Join a bought servo motor to a gear shaft that must stay free to wander slightly sideways. Distances are from the motor's flange.

The motor's shaft is Ø35, from a shoulder at 5 mm to its end at 65 mm. Its key is 10 mm wide, lies from 12 to 62 mm with round ends, and stands 3 mm proud. The shaft can't be backed up, so nothing may be driven onto it. The gear shaft begins at 74 mm with 18 teeth, module 2.5, 20°, topped to Ø44.8; at 92 mm they rise to full height. All this turns in a Ø80 bore.

Peak torque is 79 N·m, reversing, at 1,500 rpm. The piece goes onto the motor first, must stay there, and then slides blind over the gear shaft's teeth. Some grease gets in. 200 a year.

Driving it on would load the motor's bearings, so the bore is ground to Ø35.02 and slides on by hand. The key drives: 79 N·m is 4.5 kN at the shaft's surface, or 38 MPa on 3 × 40 mm of flank. Two M8 set screws, 37 mm from the flange, only keep it in place. One presses on the key, the other on the shaft at 90°.

The sleeve is Ø58 × 85 mm. It runs from the motor's shoulder to 2 mm short of the full teeth, so it stays shut in even if both screws loosen. The other end has a 20 mm internal spline, 16 mm of it engaged. With 0.1 mm of flank play it lets the gear shaft wander, and it bears only about 6 MPa.

It is turned from tempered 42CrMo4 bar. The spline is shaped, with a groove behind it for the chips, and the keyway is broached. The keyway is centred on a tooth, so its sides come out in the gaps and leave no thin fins.

CAD program (CadQuery, mm):

```python
"""Coupling. A tooth coupling's sleeve. It slides onto the motor's shaft, on anti-fretting paste, up to the shoulder; the key drives it and two set screws hold it.

Here z = 0 is the splined end, 90 mm from the motor's flange, and z runs toward the motor.
"""

import math
import cadquery as cq

KEY_W, KEY_WAY = 10, 3.3
EDGE = 1
RUN = 0.02
PRESSURE_ANGLE, BACKLASH = 20, 0.05  # each gear's teeth are thinner by this share of the module
PLATE_IN = 104
PLATE_T = 34
PLATE_OUT = PLATE_IN + PLATE_T
MODULE = 2.5
SUN1_TEETH = 18
SPLINE_PLAY = 0.1
SUN1_PITCH_D = MODULE * SUN1_TEETH
MOTOR_SHAFT_D = 35
ROTOR_SHOULDER, COUPLING_AT, COUPLING_SPLINE_L, CHIP_GROOVE_D, CHIP_GROOVE_W = 5, 48, 20, 47, 4.15
COUPLING_L = PLATE_OUT - ROTOR_SHOULDER - COUPLING_AT
COUPLING_D = 58
COUPLING_SPLINE_D = 40.5
COUPLING_BORE_D = MOTOR_SHAFT_D + RUN  # a slide fit on the servo's standard 35 mm shaft
COUPLING_TURN = 180 / SUN1_TEETH  # from the keyway to the spline's first gap: the keyway tops one tooth, and its sides run out in the gaps
SET_SCREW_D = 8
SET_SCREW_AT = 53
SET_SCREW_ANGLES = (0, 90)


def polar(r, angle):
    return r * math.cos(math.radians(angle)), r * math.sin(math.radians(angle))


def flank(module, teeth, thin, low, high, angle=PRESSURE_ANGLE):
    """(radius, half the tooth's angle) along an involute flank between two radii; below the base circle it is radial."""
    alpha = math.radians(angle)
    pitch_r = module * teeth / 2
    base = pitch_r * math.cos(alpha)
    half = (math.pi * module / 2 - thin) / (2 * pitch_r) + math.tan(alpha) - alpha
    radii = [base + (high - base) * (k / 4) ** 1.5 for k in range(5)]
    points = []
    for r in radii:
        pressure = math.acos(min(1, base / r))
        points.append((r, math.degrees(half - math.tan(pressure) + pressure)))
    return [(low, points[0][1])] + points


def toothed(teeth, points):
    """A gear's outline from one flank, with a tooth on +X."""
    (root, foot), (tip, _) = points[0], points[-1]
    outline = cq.Workplane("XY").moveTo(*polar(root, -foot))
    for k in range(teeth):
        a = 360 * k / teeth
        rise, fall = ([polar(r, a + side * half) for r, half in points] for side in (-1, 1))
        outline = (
            outline.lineTo(*rise[1])
            .spline(rise[2:], includeCurrent=True)
            .threePointArc(polar(tip, a), fall[-1])
            .spline(fall[-2:0:-1], includeCurrent=True)
            .lineTo(*fall[0])
            .threePointArc(polar(root, a + 180 / teeth), polar(root, a + 360 / teeth - foot))
        )
    return outline.close()


COUPLING_FLANK = flank(MODULE, SUN1_TEETH, BACKLASH * MODULE - SPLINE_PLAY, COUPLING_SPLINE_D / 2 - 0.2, SUN1_PITCH_D / 2)

# the turned sleeve, with its chip groove behind the spline
outer_r, spline_r, bore_r = COUPLING_D / 2, COUPLING_SPLINE_D / 2, COUPLING_BORE_D / 2
groove_end = COUPLING_SPLINE_L + CHIP_GROOVE_W
coupling = (
    cq.Workplane("XZ")
    .polyline([
        (outer_r - EDGE, 0),
        (outer_r, EDGE),
        (outer_r, COUPLING_L - EDGE),
        (outer_r - EDGE, COUPLING_L),
        (bore_r + EDGE, COUPLING_L),
        (bore_r, COUPLING_L - EDGE),
        (bore_r, groove_end + EDGE),
        (bore_r + EDGE, groove_end),
        (CHIP_GROOVE_D / 2, groove_end),
        (CHIP_GROOVE_D / 2, COUPLING_SPLINE_L),
        (spline_r, COUPLING_SPLINE_L),
        (spline_r, EDGE),
        (spline_r + EDGE, 0),
    ])
    .close()
    .revolve(360, (0, 0), (0, 1))
)

# the spline
spline = toothed(SUN1_TEETH, COUPLING_FLANK).extrude(COUPLING_SPLINE_L)
coupling = coupling.cut(spline.rotate((0, 0, 0), (0, 0, 1), COUPLING_TURN))

# the keyway, on the +X side of the bore
keyway = cq.Workplane("XY").box(MOTOR_SHAFT_D / 2 + KEY_WAY, KEY_W, COUPLING_L, centered=(False, True, False))
coupling = coupling.cut(keyway)

# the set screws' holes, right through the wall
set_screw_hole = cq.Workplane("YZ").center(0, SET_SCREW_AT).circle(SET_SCREW_D / 2).extrude(COUPLING_D)
for angle in SET_SCREW_ANGLES:
    coupling = coupling.cut(set_screw_hole.rotate((0, 0, 0), (0, 0, 1), angle))

result = coupling
```
